- Carries the undriven side of a tilting camera head and clamps the camera module from behind. One per aircraft, 300 a year.
- Datum: tilt axis at the head's middle; x left, y aft, z up; mm.
- Camera shell: 19 square, rear face at y = −4. Screws of 1.6, thread-forming, arrive from the front at (x −7.7, z ±7.7) and reach to y = −0.5. A notch at the right edge is 1.4 wide, 1.7 deep and 4.1 high, centred on z = 0.
- Module: holder flush with that face, out to x = ±7; its can fills x ±5.2 back to y = 3.
- Pivot pin on the axis: 3.08 across, 3.5 long, entering from the right, with a collar 5 across.
- Fixed wall at x = −10.8, with two stop posts 2.2 across and 1 high, at radius 5.6, 103° either side of the top.
- Travel ±75°, to be stopped before 85°. Stall torque 0.035 N·m.
- Room behind the head: within 13 of the axis.

This small block has to hold a pin true, clamp the module and stop the swing. I print it in PA12 powder with the pin's seat upright; the seat sinters small and is then reamed to 3.0, for a press of 0.08.

- **Block:** x −5.5 to −9.5. That clears the can by 0.3 and overlaps the holder by 1.5, which clamps it. The rear corners have a 4 mm radius and stay within 9.6 of the axis.
- **Key:** 1.2 x 1.5 x 4, with 0.05 of play above and below in the shell's notch. It brings the pin into line before the screws bite in their 1.25 pilot holes.
- **Stop:** a lug 2.2 across and 1 high at radius 5.6. It meets the fixed posts at 80°. Stall puts 35 / 5.6 = 6.3 N on it; even at the lug's tip that bends its root with only 6 MPa.

CAD program (FreeCAD, mm):

```python
"""Idle cradle."""

import FreeCAD as App
import Part
from FreeCAD import Vector

SIDES = (1, -1)
HEAD = 19
HEAD_BACK = -4
HEAD_SCREWS = 15.4
CRADLE_X, CRADLE_BACK, CRADLE_KEY = 5.5, 4.5, (1.2, 1.5, 4)  # the key enters the shell, and brings the pin into line
PIN_D = 3
STOP_R = 5.6
STOP_D = 2.2
LEAD_IN = 0.3
PILOT = 1.25


def block(x, y, z):
    """A box between limits; a single x is a half width."""
    x = x if isinstance(x, tuple) else (-x, x)
    return Part.makeBox(*(high - low for low, high in (x, y, z)), Vector(x[0], y[0], z[0]))


def pair(x, y, z):
    """A box on the left, and its mirror image on the right."""
    return [block(x, y, z), block((-x[1], -x[0]), y, z)]


def cradle_keys(across=0, along=0):
    """The left and the right cradle's key, or with play their notches in the shell.."""
    deep, long, high = CRADLE_KEY
    return pair((HEAD / 2 - deep - along, HEAD / 2), (HEAD_BACK - long - along, HEAD_BACK), (-high / 2 - across, high / 2 + across))


def cradle_blank(side):
    """One side of the camera's back: it clamps the module into the shell.."""
    x = tuple(sorted((side * CRADLE_X, side * HEAD / 2)))
    cradle = block(x, (HEAD_BACK, CRADLE_BACK), (-HEAD / 2, HEAD / 2))
    corners = [e for e in cradle.Edges
               if abs(e.CenterOfMass.y - CRADLE_BACK) < 1e-4 and abs(abs(e.CenterOfMass.z) - HEAD / 2) < 1e-4]
    cradle = cradle.makeFillet(4, corners)
    for s in SIDES:
        screw = Vector(side * HEAD_SCREWS / 2, HEAD_BACK, s * HEAD_SCREWS / 2)
        cradle = cradle.cut(Part.makeCylinder(PILOT / 2, 4.2, screw, Vector(0, 1, 0)))
    return cradle.fuse(cradle_keys()[SIDES.index(side)]).removeSplitter()


cradle = cradle_blank(-1)
cradle = cradle.cut(Part.makeCylinder(PIN_D / 2, 10, Vector(-HEAD / 2 - 5, 0, 0), Vector(1, 0, 0)))
cradle = cradle.cut(Part.makeCone(PIN_D / 2 + LEAD_IN, PIN_D / 2, LEAD_IN, Vector(-HEAD / 2, 0, 0), Vector(1, 0, 0)))
cradle = cradle.fuse(Part.makeCylinder(STOP_D / 2, 1, Vector(-HEAD / 2, 0, STOP_R), Vector(-1, 0, 0)))

result = cradle.removeSplitter()
Part.show(result)
```
